- Forms one long wall of a closed beam that lifts a pallet; two face each other in each beam.
- Datum: top of the base sheet, and the beam's centreline. The wall's outer face is 68 mm from the centreline.
- Above: a 3 mm cap plate, 138 mm wide, with its underside at 179 mm.
- End plates close the beam, 830 mm apart. Two inner ribs stand 140 mm either side of the middle.
- The base sheet is backed by a stiff deck for 125 mm either side of the middle; beyond that the beam overhangs.
- Load per beam: 2,950 N, possibly on its two ends only. A tilted pallet may briefly put all of it on 100 mm of one wall.
- All parts are joined for good. Indoors, 800 a year.

Height makes this beam stiff, so thin sheet is enough. I use 2.5 mm DC01, laser-cut, with one bend.

With the load on the two ends, each puts 1,475 N at 290 mm beyond the deck, or 428 N m. The two walls alone have 2 x 2.5 x 179²/6 = 26,700 mm³, which gives 16 MPa.

Buckling is the closer limit. A 100 mm strip of wall, 179 mm high and hinged at both ends, would buckle at about 8,400 N, against 2,950 N.

The top edge is bent inward into a lip, 22 mm overall with a 3 mm inside radius. It holds the thin edge straight and gives the cap a flat seat to be welded to. The bottom edge stays plain and is welded to the base sheet. With a single bend, the same piece serves left and right by turning it round.

CAD program (CadQuery, mm):

```python
"""Beam side."""

import cadquery as cq

BEAM_L = 830
BEAM_W = 136
BEAM_H = 179
BEAM_T = 2.5
BEAM_BEND_R = 3
BEAM_LIP = 22

y, z = BEAM_W / 2, BEAM_H
outer_r = BEAM_BEND_R + BEAM_T

side = (
    cq.Workplane("YZ")
    .moveTo(y, 0)
    .lineTo(y, z - outer_r)
    .tangentArcPoint((y - outer_r, z), relative=False)
    .lineTo(y - BEAM_LIP, z)
    .lineTo(y - BEAM_LIP, z - BEAM_T)
    .lineTo(y - outer_r, z - BEAM_T)
    .tangentArcPoint((y - BEAM_T, z - outer_r), relative=False)
    .lineTo(y - BEAM_T, 0)
    .close()
    .extrude(BEAM_L / 2, both=True)
)

result = side
```
